- Job: shield the flight controller of a quadcopter, which sits in an opening in the top deck, while letting its heat out.
- Datum: centre of the opening, x across, y along the body. The opening is 44 x 75 mm.
- Four posts, 5 mm in diameter with M3 threads, stand at x = ±21, y = ±43 mm. Their tops are 12 mm above the deck.
- The deck is 65 mm wide at its narrowest here; stay within that width.
- Loads: handling and light knocks only.
- Outdoor use in dry weather, 0 to 40 °C. Low mass matters.
- 300 a year.

The posts already hold the cover 12 mm clear of the deck, so a flat sheet is enough and air can enter all round. I rout it from 1.5 mm carbon-fibre phenolic laminate; outline, holes and vents come from one clamping.

It measures 56 x 100 mm, which overlaps the opening by 12.5 mm at each end. The sides step in by 2.5 mm along the middle, where the overlap is still 3.5 mm. Four 3.2 mm holes match the posts, 7 mm from the edges.

Warm air leaves through twelve slots of 8 x 2 mm near the ends and two of 48 x 2 mm along the sides, about 370 mm² in all. At 2 mm they keep out coarse gravel. The long slots leave 4 mm of sheet outside them at the waist. Corners are rounded to 1.5 mm for handling.

CAD program (build123d, mm):

```python
"""Cover."""

from build123d import *

SHEET = 1.5
CORNER_R = 1.5
M3_CLEAR = 3.2
NARROW_W = 2
COVER_W, COVER_L, COVER_WAIST = 56, 100, (68, 76, 2.5)
COVER_SCREWS = (42, 86)
COVER_VENTS, COVER_VENT_PITCH, COVER_VENT_L, COVER_VENT_SPAN = 6, 6.4, 8, 70
COVER_SLOT_L, COVER_SLOT_SPAN = 48, 41


def whole(half):
    """A symmetric outline from its right half."""
    return half + [(-x, y) for x, y in reversed(half) if x]


def rounded(points, radius):
    with BuildSketch() as shape:
        Polygon(*points, align=None)
        fillet(shape.vertices(), radius)
    return shape.sketch


def notch(size, edge):
    """Half of a notch in an edge that far from the middle, as (along the edge, from the middle)."""
    floor, mouth, depth = size
    return [(floor / 2, edge - depth), (mouth / 2, edge)]


side = [(x, y) for y, x in notch(COVER_WAIST, COVER_W / 2)] + [(COVER_W / 2, COVER_L / 2)]
with BuildPart() as cover:
    with BuildSketch():
        add(rounded(whole([(x, -y) for x, y in reversed(side)] + side), CORNER_R))
        with GridLocations(COVER_VENT_PITCH, COVER_VENT_SPAN, COVER_VENTS, 2):
            SlotOverall(COVER_VENT_L, NARROW_W, rotation=90, mode=Mode.SUBTRACT)
        with GridLocations(COVER_SLOT_SPAN, 0, 2, 1):
            SlotOverall(COVER_SLOT_L, NARROW_W, rotation=90, mode=Mode.SUBTRACT)
        with GridLocations(*COVER_SCREWS, 2, 2):
            Circle(M3_CLEAR / 2, mode=Mode.SUBTRACT)
    extrude(amount=SHEET)

result = cover.part
```
